- The upper front skin of a driverless vehicle, 1,700 mm wide with vertical corners of 70 mm radius. Heights are from the ground, widths from the centre line.
- Below: a 4 mm shelf with its underside at 260 mm. The gap under it belongs to the scanners and must stay open.
- Above: the deck plate's underside, at 485 mm.
- Sides: it meets the side panels 140 mm behind the front face.
- A smoked pane, 860 x 130 x 3 mm, is bonded behind it, centred at 378 mm. It should show as two dark windows, each at least 350 x 90 mm.
- A lamp 61 mm high is bonded round each corner, centred at 366 mm. Its lead leaves the back 720 mm from the centre line.
- Need: 40 a year. No load but knocks.

One sheet of 4 mm S235, laser-cut flat with all its openings and then rolled at two corners, needs no tool of its own. It is 225 mm high and fills the space between shelf and deck plate, to which it is welded.

The windows are 380 x 100 mm each, with round outer ends. Between them stays a 40 mm bar, which backs the pane in the middle and ties the upper and lower strips together. The pane overlaps the openings by 30 mm at the ends and 15 mm above and below, which is the bonding face.

Each lamp lead gets a 12 mm hole at 720 mm. That lies on the flat, 60 mm before the corner starts, so rolling doesn't distort it, and the lamp hides it.

CAD program (CadQuery, mm):

```python
"""Front panel, in its place on the vehicle: z is up from the ground, x across from the centre line, and the front face lies at y = 1400."""

import cadquery as cq

SIDES = (-1, 1)  # left and right
WIDTH, LENGTH, DECK_Z, CORNER_R = 1700, 2800, 500, 70
SKIN = 4
COVER_T = 5
PLATE = 10  # top plate, bulkheads and bay walls
TOP_Z = DECK_Z - COVER_T - PLATE  # under the top plate
FRONT_SEAM_Y = 1260
FRONT_PANEL_Z = 260
SLOT_X, SLOT_H, SLOT_Z = (20, 400), 100, 378
FRONT_LAMP_Z = 366
LEAD_HOLE = 12  # behind a lamp
FRONT_LAMP_LEAD = (720, FRONT_LAMP_Z)


def mirrored(points):
    return [(s * x, y) for s in SIDES for x, y in points]


# The body's wall, all round
wall = (
    cq.Workplane("XY", origin=(0, 0, FRONT_PANEL_Z))
    .rect(WIDTH, LENGTH)
    .extrude(TOP_Z - FRONT_PANEL_Z)
    .edges("|Z")
    .fillet(CORNER_R)
    .faces("|Z")
    .shell(-SKIN)
)

# The part of it in front of the seam
front = cq.Workplane("XY", origin=(0, FRONT_SEAM_Y, 0)).box(
    2 * WIDTH, LENGTH, 2 * TOP_Z, centered=(True, False, False)
)

# A slot with a square inner end and a round outer end
slot = (
    cq.Workplane("XZ")
    .moveTo(SLOT_X[0], SLOT_Z - SLOT_H / 2)
    .lineTo(SLOT_X[1] - SLOT_H / 2, SLOT_Z - SLOT_H / 2)
    .threePointArc((SLOT_X[1], SLOT_Z), (SLOT_X[1] - SLOT_H / 2, SLOT_Z + SLOT_H / 2))
    .lineTo(SLOT_X[0], SLOT_Z + SLOT_H / 2)
    .close()
    .extrude(-LENGTH)
)

lead_holes = (
    cq.Workplane("XZ")
    .pushPoints(mirrored([FRONT_LAMP_LEAD]))
    .circle(LEAD_HOLE / 2)
    .extrude(-LENGTH)
)

result = wall.intersect(front).cut(slot).cut(slot.mirror("YZ")).cut(lead_holes)
```
